Design the innermost tube of a three-stage lifting column that carries a robot arm; 200 are needed a year. Measure from its lower end and the column's axis. It slides in a tube whose inner faces are 136 mm apart and whose hollow has its corners cut off by 28 mm at 45°. Low-friction pads, 74 × 40 mm and 5 mm thick with their backing, fill the gap. Four sit on this part, centred 22 mm up, each on two 10 mm pegs 18 mm apart. On two adjoining faces the pads also rest on M12 × 1 adjusters 60 mm apart, set from inside or outside. The other tube's pads run along the outer faces and come within 184 mm of the lower row at full stroke. A top plate bears at 711 mm, with four M10 screws at (±44, ±44). At the bottom a 96 mm round flange must fit inside. The arm tilts the tube with up to 840 N·m.

The 5 mm pads leave 126 mm across the flats. The outer corners are cut off by 24 mm, which keeps them 4.2 mm clear of the surrounding tube's corner faces. At full stroke 840 N·m puts 840 / 0.184 = 4.6 kN on a pad row, so the local push on the wall matters more than bending of the whole tube.

An extrusion in 6063 lets me place metal freely. The walls are 6 mm, but the hollow has large 45° corners, so each thin flat is only about 34 mm wide between solid corners nearly 20 mm thick. Those corners hold the top plate's M10 threads and give the M12 adjusters their full length of thread. Only the top plate is screwed on, so the lower end face is left plain: four M10 threads there would hold nothing, and cost 800 tapped holes a year. The hollow's corner faces stay 52 mm from the axis and clear the 48 mm radius of the flange.

As extruded, the faces are not flat enough for sliding, so all four are milled flat and parallel after sawing. Peg and adjuster holes are made in a jig. Hard anodising, 30 µm, gives the pads a wear-resistant track.

The part in build123d (millimetres):

```python
"""Inner stage."""

import math
from types import SimpleNamespace as Sizes
from build123d import *

PITCH = {2.5: 0.45, 3: 0.5, 4: 0.7, 5: 0.8, 6: 1, 8: 1.25, 10: 1.5, 12: 1.75, 20: 2.5}
STROKE = 900
RAISED = 10
OUTER = Sizes(w=170, corner=10, inner_corner=24, z=200, top=900, port=73.5, screw=10)
MIDDLE = Sizes(w=148, corner=20, inner_corner=28, z=227, top=908, port=59, screw=6)
INNER = Sizes(w=126, corner=24, inner_corner=40, z=235, top=946, port=44, screw=10)
OUTER.guides, MIDDLE.guides, INNER.guides = MIDDLE, INNER, None
STAGE_RISE = (STROKE - RAISED) / 2  # what each stage has still to rise in the one around it
STAGE_WALL = 6
PAD_W = 74
PAD_PEG = 10
PAD_PEGS = 18
PAD_IN = 22
SET_FACES = (90, 180)
ADJUSTER = 12
ADJUSTERS = 60
KEY_HOLE = 7.2
PAD_WAY, HAUNCH, HAUNCH_SLOPE = PAD_W + 4, 3.5, 2  # the outer stage's walls are thicker from the pads' way to the corners, which take the pads' thrust
NIPPLE = 6
NIPPLE_IN = 47
ADD = Mode.ADD
CUT = Mode.SUBTRACT
TOP = Plane.XY
FRONT = Plane.XZ
MIDDLE_POINT = [(0, 0)]


def sketch(points, plane=TOP):
    """A closed outline through (x, y) or (x, y, corner radius)."""
    with BuildSketch(plane) as outline:
        Polygon(*[p[:2] for p in points], align=None)
        for p in points:
            if len(p) > 2 and p[2]:
                fillet(outline.vertices().sort_by_distance((p[0], p[1], 0))[0], p[2])
    return outline.sketch


def pad(points, z0, z1, plane=TOP, mode=ADD):
    extrude(sketch(points, plane.offset(min(z0, z1))), amount=abs(z1 - z0), dir=plane.z_dir, mode=mode)


def disc(d, z0, z1, at=MIDDLE_POINT, plane=TOP, mode=ADD):
    with BuildSketch(plane.offset(min(z0, z1))) as circles:
        with Locations(*at):
            Circle(d / 2)
    extrude(circles.sketch, amount=abs(z1 - z0), dir=plane.z_dir, mode=mode)


def bore(d, z0, z1, at=MIDDLE_POINT, plane=TOP):
    disc(d, z0, z1, at, plane, CUT)


def tapped(d, mouth, end, at=MIDDLE_POINT, plane=TOP):
    """Blind tapped holes, drilled two pitches deeper than the thread."""
    bore(d, mouth, end, at, plane)
    bore(d - PITCH[d], mouth, end + math.copysign(2 * PITCH[d], end - mouth), at, plane)


def circle(n, pcd, start=0):
    return [(pcd / 2 * math.cos(math.radians(start + 360 * k / n)), pcd / 2 * math.sin(math.radians(start + 360 * k / n))) for k in range(n)]


def octagon(w, corner, r=0):
    a, b = w / 2, w / 2 - corner
    return [(x, y, r) for x, y in ((a, -b), (a, b), (b, a), (-b, a), (-a, b), (-a, -b), (-b, -a), (b, -a))]


def corners(x, y):
    return [(x, y), (-x, y), (-x, -y), (x, -y)]


def stage_face(s, face):
    return FRONT.rotated((0, 0, face)).offset(s.w / 2)


def pad_points(s, apart):
    rows = [s.top - s.z - PAD_IN] * (s is not INNER) + [PAD_IN] * (s is not OUTER)
    return [(x, z) for x in (-apart / 2, apart / 2) for z in rows]


def stage_hollow(s):
    if s is not OUTER:
        return octagon(s.w - 2 * STAGE_WALL, s.inner_corner, 3)
    wall, edge = s.w / 2 - STAGE_WALL, PAD_WAY / 2
    half = [(wall, edge, 2), (wall - HAUNCH, edge + HAUNCH_SLOPE, 2), (wall - HAUNCH, wall - s.inner_corner + HAUNCH, 3)]
    corner = half + [(y, x, r) for x, y, r in reversed(half)]
    return [(c * x - n * y, n * x + c * y, r) for c, n in ((1, 0), (0, 1), (-1, 0), (0, -1)) for x, y, r in corner]


s = INNER

long = s.top - s.z
with BuildPart() as stage:
    pad(octagon(s.w, s.corner, 3 * (s is OUTER)), 0, long)
    pad(stage_hollow(s), 0, long, mode=CUT)
    if s.guides:  # nothing is screwed to the inner stage's lower end
        tapped(s.screw, 0, 2.5 * s.screw, corners(s.port, s.port))
    screw = 4 if s.guides else s.screw
    tapped(screw, long, long - 2.5 * screw, corners(s.port, s.port))
    for face in range(0, 360, 90):
        plane = stage_face(s, face)
        bore(PAD_PEG, -STAGE_WALL, 0, pad_points(s, PAD_PEGS), plane)
        if face in SET_FACES:
            bore(ADJUSTER, -2 * ADJUSTER, 0, pad_points(s, ADJUSTERS), plane)
        if face in SET_FACES and s.guides:
            bore(KEY_HOLE, -STAGE_WALL, 0, [(x, s.guides.z + PAD_IN + STAGE_RISE - s.z) for x, _ in circle(2, ADJUSTERS)], plane)
        if s.guides:
            bore(NIPPLE, -STAGE_WALL, 0, [(0, long - NIPPLE_IN)], plane)

result = stage.part
```
